We need something between a drone's battery and the metal deck it is strapped to, so that the pack neither slides nor chafes. Datum is the frame's centre, x sideways and y rearward. The deck is 33.5 mm wide at its narrowest and ends at y 65.

Screw heads 5.7 mm across stand 1.65 mm above it at x ±15.25, y -25, 25 and 62. The pack must not rest on them. Keep these openings free: windows 13.5 mm square at y -7, 12.25 and 38, and cable-tie slots 5.2 mm long and 2.4 wide at x ±5, y 50 and 57.

The load is 49 N downward at full throttle, outdoors in sun and rain. 3,000 a year.

Grip and weather point to EPDM rubber. At 2 mm thick it stands 0.35 mm above the screw heads. Pressure is only 49 N over about 1,700 mm², or 0.03 MPa, so it hardly sinks.

The shape is flat, so a steel-rule die cuts it from adhesive-backed sheet in one stroke, and it needs no separate glue.

It is 32.5 mm wide, 0.5 mm inside the deck's edge on each side, and runs from y -18.5, behind the front screws, to 64.5. Cut-outs of 4 mm radius clear the other four heads by over 1 mm.

Windows are 14.5 mm wide, 0.5 mm larger all round than the deck's, to forgive hand placing. The rear one is 29.35 mm long, so one opening frees both the last window and the tie slots. At 29 mm it would leave only 0.15 mm behind the rear slots, and a pad stuck 0.5 mm too far forward would cover 0.35 mm of their ends. The longer opening gives the slots 0.5 mm too and leaves a 4.4 mm web behind it. The middle window has a small diagonal nick at one corner. No web is thinner than about 3.7 mm, so the pad holds together when peeled.

The part in CadQuery (millimetres):

```python
"""Battery pad. Self-adhesive non-slip rubber, cut clear of the screw heads and the top plate's windows."""

import cadquery as cq

PAD_T = 2
STANDOFF_X = 15.25
MIDDLE_Y = 25
TAIL_Y = 62
WINDOW_R = 1.6
TOP_WINDOW_YS = (-38, -7, 12.25, 38)
PAD_HALF = 16.25
PAD_FRONT_Y, PAD_REAR_Y = -18.5, 64.5
PAD_SCREW_ROOM = 8
PAD_WINDOW = 14.5
PAD_LONG_WINDOW_L = 29.35  # ends 0.5 behind the rear tie slots, to forgive hand placing
PAD_NICK_W, PAD_NICK_REACH = 3.5, 2.5  # runs diagonally out of a corner of the middle window
PAD_CORNER_R = 0.8


def both_sides(x, *ys):
    return [(side * x, y) for y in ys for side in (1, -1)]


def rounded_cutter(width, length, radius, x, y):
    return cq.Workplane("XY").box(width, length, 3 * PAD_T).edges("|Z").fillet(radius).translate((x, y, 0))


pad = (
    cq.Workplane("XY")
    .pushPoints([(0, PAD_FRONT_Y)])
    .rect(2 * PAD_HALF, PAD_REAR_Y - PAD_FRONT_Y, centered=(True, False))
    .extrude(PAD_T)
    .pushPoints(both_sides(STANDOFF_X, MIDDLE_Y))
    .circle(PAD_SCREW_ROOM / 2)
    .cutThruAll()
)
for x, y in both_sides(STANDOFF_X + PAD_SCREW_ROOM / 2, TAIL_Y + PAD_SCREW_ROOM / 2):
    pad = pad.cut(rounded_cutter(2 * PAD_SCREW_ROOM, 2 * PAD_SCREW_ROOM, PAD_SCREW_ROOM / 2, x, y))
pad = (
    pad.edges("|Z")
    .filter(lambda e: abs(e.Center().x) > PAD_HALF - 0.01 or e.Center().y > PAD_REAR_Y - 0.01)
    .fillet(PAD_CORNER_R)
)

_, front, middle, rear = TOP_WINDOW_YS
for y in (front, middle):
    pad = pad.cut(rounded_cutter(PAD_WINDOW, PAD_WINDOW, WINDOW_R, 0, y))
pad = pad.cut(
    rounded_cutter(PAD_WINDOW, PAD_LONG_WINDOW_L, WINDOW_R, 0, rear + (PAD_LONG_WINDOW_L - PAD_WINDOW) / 2)
)
nick = (
    cq.Workplane("XY")
    .pushPoints([(WINDOW_R - PAD_WINDOW / 2, middle + PAD_WINDOW / 2 - WINDOW_R)])
    .slot2D(2 * PAD_NICK_REACH + PAD_NICK_W, PAD_NICK_W, 135)
    .extrude(PAD_T)
)

result = pad.cut(nick)
```
